Please design the end cap for the steel sleeves that carry weight discs on a gym. It hides the fixing screw, guides discs onto the sleeve and softens a sharp edge at body height.

Sleeve: 49 mm outside, 45 mm bore. Taking its mouth as zero:
- a plate or washer closes the bore at 22 mm deep or more;
- in the centre a 20 mm washer and a screw head stand up from it, to within 10 mm of the mouth.

Discs have a 50.4 mm bore and slide over the cap many times a day, so it can't stand proud of the sleeve. It must stay in when a disc knocks it, yet pull out by hand or with a blunt lever to reach the screw. No tools or glue to fit it. Sweat and chalk are normal. Eight per machine, 12,000 a year.

A hemisphere of 24.5 mm radius continues the sleeve's 49 mm outside, so a disc that arrives off-centre rides up onto the sleeve without meeting a step.

Below it a hollow spigot goes 16 mm into the bore, short of the plate at 22 mm. Its inside is about 42 mm across, which clears the washer and screw head.

I choose TPE because it can be squeezed in and still grip. The spigot is 46.1 mm across in a 45 mm bore, and two ribs reach 47.1 mm. They slope more gently toward the inner end, so the cap goes in more easily than it comes out. The tip tapers to 44.3 mm to start it.

A 2 mm hole through the middle of the dome lets the air out where a plate closes the bore. The spigot seals about 1.3 mm in, and without the hole the last 14.7 mm of travel would squeeze some 72 cm³ of air into 49 cm³. That is about 0.5 bar over the 45 mm bore, or 75 N pushing the cap back out; suction would likewise resist pulling it off. A pin in the mould forms the hole.

At 12,000 a year an injection mould pays. The dome is hollow, about 3.4 mm thick, and the spigot about 2 mm. Two slides in the mould form the ribs.

CAD program (CadQuery, mm):

```python
"""Dome plug."""

import math

import cadquery as cq

WALL = 2
SQUEEZE = 0.025
SLEEVE_D = 49
DOME_SPIGOT = 16
VENT_D = 2  # lets out the air that the spigot traps

r, seat = SLEEVE_D / 2, (SLEEVE_D / 2 - WALL) * (1 + SQUEEZE)
inside = seat - 2
ribs = [p for z in (-3, -9) for p in ((seat, z), (seat + 0.5, z - 0.5), (seat, z - 3.5))]
c45 = math.sqrt(0.5)

result = (
    cq.Workplane("XZ")
    .moveTo(0, r)
    .threePointArc((r * c45, r * c45), (r, 0))
    .polyline(
        [(seat, 0), *ribs, (seat - 0.9, -DOME_SPIGOT), (inside + 0.2, -DOME_SPIGOT), (inside, 0)],
        includeCurrent=True,
    )
    .threePointArc((inside * c45, inside * c45), (0, inside))
    .close()
    .revolve(360, (0, 0, 0), (0, 1, 0))
    .cut(cq.Workplane("XY").circle(VENT_D / 2).extrude(SLEEVE_D))
)
```
